Four sleeves slide on fixed posts and keep a lift plate level and unable to turn. 600 a year, for dusty warehouses. Heights are from the plate's underside, with the lift lowered.

- Post: 25 mm, ground. The sleeve runs on it through two bought plain bushes, 25 × 28 × 20 mm.
- Plate: 15 mm thick, with a 40 mm bore round the post and four holes for M5 screws on a 52 mm circle, driven from above.
- The post has a 32 mm shoulder 101.5 mm down, and a 32 mm washer on its end with its underside 51.5 mm up.
- Travel is 50 mm. The sleeve is the hard stop 1.5 mm beyond each end, with up to 5.2 kN, and the bushes must not take that blow.
- Load on each: 200 N m of tilt in braking, or 98 N m with 590 N sideways while the table turns.
- A 212 mm nut under the plate comes within 60 mm of the post's axis.
- At two of the posts a servo motor comes within 22.8 mm of the axis: one is fixed and begins 13.6 mm down, the other rides with the plate and begins 58 mm down.

Tilt is what sizes this part: the farther apart the bushes, the lighter their load. The lower stop allows a length of 100 mm, and I use all of it. With a bush in each end their middles are 78 mm apart, so 200 N m gives 2.6 kN on each. Over 25 × 20 mm that is about 5 N/mm².

It is turned from 6061 bar. Body and 28 mm bore come from one set-up, so both bushes line up. The body is 36 mm thick, which leaves a 4 mm wall. A flange of 64 × 10 mm takes the four M5 threads, and a 39.9 mm pilot, 4 mm high, centres the sleeve in the plate.

The bore is long enough to set the bushes 1 mm back, so the sleeve's own ends meet the stops. A 34 mm cup inside the pilot lets the washer in. Each stop bears on about 160 mm², or 32 N/mm² at 5.2 kN.

The model, in CadQuery:

```python
"""Guide sleeve."""

import cadquery as cq

WASHER_D = 32
SLIDER_D, SLIDER_L, SLIDER_FLANGE, SLIDER_FLANGE_T, SLIDER_PCD, SLIDER_PILOT, SLIDER_PILOT_H, SLIDER_PLAY = 36, 100, 64, 10, 52, 40, 4, 0.1
LINER_D = 28


def guide_sleeve_section():
    """A half section (radius, z), to revolve about z."""
    r, flange, pilot, bore, cup = SLIDER_D / 2, SLIDER_FLANGE / 2, (SLIDER_PILOT - SLIDER_PLAY) / 2, LINER_D / 2, WASHER_D / 2 + 1
    return [(bore + 0.3, -SLIDER_L), (r - 0.5, -SLIDER_L), (r, 0.5 - SLIDER_L), (r, -SLIDER_FLANGE_T - 2), (r + 2, -SLIDER_FLANGE_T), (flange, -SLIDER_FLANGE_T), (flange, 0), (pilot, 0),
            (pilot, SLIDER_PILOT_H - 0.5), (pilot - 0.5, SLIDER_PILOT_H), (cup, SLIDER_PILOT_H), (cup, 0), (bore + 0.3, 0), (bore, -0.8), (bore, 0.8 - SLIDER_L)]


def make_guide_sleeve():
    """It hangs under the lift plate with a bush in each end, so that it takes tilt. Its own metal meets the post's shoulder and the end washer."""
    sleeve = cq.Workplane("XZ").polyline(guide_sleeve_section()).close().revolve(360, (0, 0, 0), (0, 1, 0))
    holes = cq.Workplane("XY").polarArray(SLIDER_PCD / 2, 45, 360, 4).circle(5 / 2).extrude(SLIDER_L, both=True)
    return sleeve.cut(holes)


result = make_guide_sleeve()
```
